Resist from the bottle enters the pump through this union in the port panel. Take the panel's inner face as zero, outward positive.

The panel is 1.5 mm thick, with a 14.4 mm square hole whose corners are rounded to 18.2 mm diameter. In front of it come a disc spring 0.5 mm high, a 1 mm washer and an M14 x 1 lock nut 4 mm high, set to 0.5 N m. The union is put in from inside.

Both ends take 4 x 3 mm tube, flared to 5 mm inside, with M8 x 1.25 nuts. The outer nose has its root at +27 mm; its nut bottoms 8.2 mm behind that and ends 9 mm beyond. The inner root is at -10.2 mm, and its nut bottoms 7.7 mm nearer the panel.

Someone fitting the line may push the outer nut's end sideways with 45 N. Resist and PGMEA, at up to 0.3 MPa, may meet no metal or rubber. Yearly need: 800.

One PFA piece runs from tube to tube with a 2.6 mm bore, so resist meets no joint between the two tubes and no metal. It is turned from rod, from both ends, and the square neck is milled.

The hand's push decides the barrel. At its inner end, 45 N bends the 12 mm section with 45 x 28.6/169 = 7.6 MPa. Carried through at the nut's 8 mm thread size, it would see 45 x 28.6/50 = 26 MPa, beyond PFA's yield. The thinner neck inside the nut relies on the seated nut for support, which must be tested.

A 19 mm collar bears on the panel from inside. The 14.2 mm square neck stops the union turning when nuts are tightened. It is 1.3 mm long, shorter than the panel's thickness, so the disc spring clamps the panel and keeps pulling as the collar creeps.

The barrel's end at 18.8 mm and the collar's back are the stops for the two flare nuts.

The model, in build123d:

```python
"""Inlet union. Its inner end is a nose for the inlet tube"""

from build123d import *

SHEET, COVER = 1.5, 1
INLET_END = -27.5
BAR_T = 6
PANEL_X = COVER + BAR_T
TUBE_D = 4
TUBE_WALL = 0.5
NOSE_D = 5
FLARE = 6
FLARE_CONE = 1
FITTING_BORE = 2.6
THREAD_CHAMFER = 0.8
NUT_THREAD = 8
NUT_BACK = 7.5
PORT_NUT_BACK = 8
PORT_NUT_FRONT = 9
TAKE_UP = 0.2
NOSE_REACH = NUT_BACK + TAKE_UP  # from the collar's back to the inner nose's root
NOSE_LAND = 0.5
INLET_BARREL = 12
COLLAR_D = 19
COLLAR = 2.5
NECK_D, NECK_FLATS, NECK_LENGTH = 18, 14.2, 1.3  # the square neck in the port panel
LOCK_THREAD = 14
LAST_TURN = 7.4
UP = (0, 0, 1)
DOWN = (0, 0, -1)
REAR = (1, 0, 0)


def place(at, way, across=None):
    """The place of a piece whose z points along way, and its x along across."""
    return Location(Plane(origin=at, x_dir=across or (UP if abs(way[0]) > 0.5 else REAR), z_dir=way))


def half_section(*corners):
    """The sketch of a turned shape, as (radius, z) corners."""
    with BuildSketch(Plane.XZ) as sketch:
        Polygon(*corners, align=None)
    return sketch.sketch


def flatted_neck(play=0):
    with BuildSketch() as sketch:
        Circle(NECK_D / 2 + play)
        Rectangle(NECK_FLATS + 2 * play, NECK_FLATS + 2 * play, mode=Mode.INTERSECT)
    return sketch.sketch


def flare_end(root, thread=NUT_THREAD, flare=NOSE_D, tube_bore=TUBE_D - 2 * TUBE_WALL, bore=FITTING_BORE, land=NOSE_LAND):
    """The corners of a thread's end and of the nose that a flared tube goes over; the nut seals the tube on the nose's cone."""
    r, run = thread / 2, FLARE_CONE / ((flare - tube_bore) / 2)
    nose, tip = flare / 2, bore / 2 + land
    return [(r, root - THREAD_CHAMFER), (r - THREAD_CHAMFER, root), (nose, root), (nose, root + FLARE), (tip, root + FLARE + run * (nose - tip))]


def flare_nose(reach, foot=((NUT_THREAD / 2, 0),), **sizes):
    """Thread and nose, before they are bored, on the corners of a foot."""
    end = flare_end(reach, **sizes)
    with BuildPart() as part:
        revolve(half_section((0, foot[0][1]), *foot, *end, (0, end[-1][1])), Axis.Z)
    return part.part


def bulkhead(reach, barrel):
    """Collar behind the panel (z = 0), a square neck in it against turning, the lock nut's thread, and a barrel on which the port nut seats."""
    lock, seat = LOCK_THREAD / 2, reach - PORT_NUT_BACK - TAKE_UP
    with BuildPart() as part:
        add(flare_nose(reach, [(COLLAR_D / 2, -COLLAR), (COLLAR_D / 2, 0), (lock, 0), (lock, LAST_TURN - THREAD_CHAMFER),
                               (lock - THREAD_CHAMFER, LAST_TURN), (barrel / 2, LAST_TURN), (barrel / 2, seat), (NUT_THREAD / 2, seat)]))
        extrude(flatted_neck(), NECK_LENGTH)
    return part.part


INLET_ROOT = INLET_END + PORT_NUT_FRONT
UNION_REACH = PANEL_X + SHEET - INLET_ROOT
UNION_NOSE = place((0, 0, -COLLAR), DOWN)

with BuildPart() as part:
    add(bulkhead(UNION_REACH, INLET_BARREL))
    add(UNION_NOSE * flare_nose(NOSE_REACH))
    Hole(FITTING_BORE / 2)

result = part.part
```
